The moving half of a panel gripper ends in a lever 6 mm thick, with a flat 12.6 mm long on its edge, a shoulder 1.5 mm high at the rear of the flat and an M3 thread 6.35 mm ahead of the shoulder. A wear face is needed here that lies 3 mm above the flat and passes through a window 12.5 mm wide. It presses oiled 0.8 mm steel sheet against a hard fixed face. With no sheet present, the two faces meet about 8.5 mm ahead of the shoulder, with up to 95 N. The oil film must be able to escape, yet the sheet must not be marked by points. It is changed by hand; 24 new grippers a year each take one.

I make the face a small plate of S235, 12.5 x 10 x 3 mm. It is wider than the lever, to give the sheet a broad rest, and leaves 1.25 mm to the window on each side. Its square rear edge stands 0.1 mm off the shoulder, so one screw holds it and it can turn by no more than 2 degrees.

Grooves 0.4 mm deep cross the face both ways every 2.5 mm and drain the oil. They are 0.8 mm wide at the top, so flat lands of 1.7 mm remain and no teeth dig into the sheet. The countersink cuts into the lands round it; the smallest pieces left, four corners of about 0.5 x 0.9 mm, are flat and level with the rest.

The countersink sets the screw's head 0.2 mm under the face, out of the panel's way. The plate is cut by laser, then grooved and countersunk while soft. Case-hardening to 56 HRC, 0.4 mm deep, comes last, because this face meets both sheet and hard steel.

The model, in FreeCAD:

```python
"""Lower jaw pad. Its underside lies on z = 0, with the screw's axis at the origin; the rear edge, toward the shoulder, is at x = 6.25."""

import FreeCAD as App
import Part
from FreeCAD import Vector

SHEET = 3
JAW_TIP = 35.5
JAW_STEP = 23
JAW_PAD_LEN, JAW_PAD_WIDE = JAW_TIP - JAW_STEP, 10
CUT_PITCH, CUT_DEEP = 2.5, 0.4  # cross-cut at 90 degrees to drain the panel's oil; the lands stay broad
PAD_SCREW_HEAD = 6.72
PAD_SCREW_HOLE = 3.4
HEAD_UNDER = 0.2  # the screw's head lies this far under the gripping face


def grooves(width):
    """Where the grooves lie across that width, both edges included."""
    return [k * CUT_PITCH - width / 2 for k in range(round(width / CUT_PITCH) + 1)]


pad = Part.makeBox(JAW_PAD_LEN, JAW_PAD_WIDE, SHEET, Vector(-JAW_PAD_LEN / 2, -JAW_PAD_WIDE / 2, 0))
up = Vector(0, 0, CUT_DEEP)
for across, along, width in (
    (Vector(1, 0, 0), Vector(0, 1, 0), JAW_PAD_LEN),
    (Vector(0, 1, 0), Vector(1, 0, 0), JAW_PAD_WIDE),
):
    cutters = []
    for at in grooves(width):
        centre = across * at - along * JAW_PAD_LEN + Vector(0, 0, SHEET)
        side = across * CUT_DEEP
        corners = [centre + side, centre + up, centre - side, centre - up]
        profile = Part.Face(Part.makePolygon(corners + corners[:1]))
        cutters.append(profile.extrude(along * (2 * JAW_PAD_LEN)))
    pad = pad.cut(cutters)

# 90 degree countersink: the cone is as deep as its radius
sink_radius = PAD_SCREW_HEAD / 2 + HEAD_UNDER
hole = Part.makeCylinder(PAD_SCREW_HOLE / 2, SHEET)
sink = Part.makeCone(0, sink_radius, sink_radius, Vector(0, 0, SHEET - sink_radius))
pad = pad.cut(hole.fuse(sink))

result = pad.removeSplitter()
Part.show(result)
```
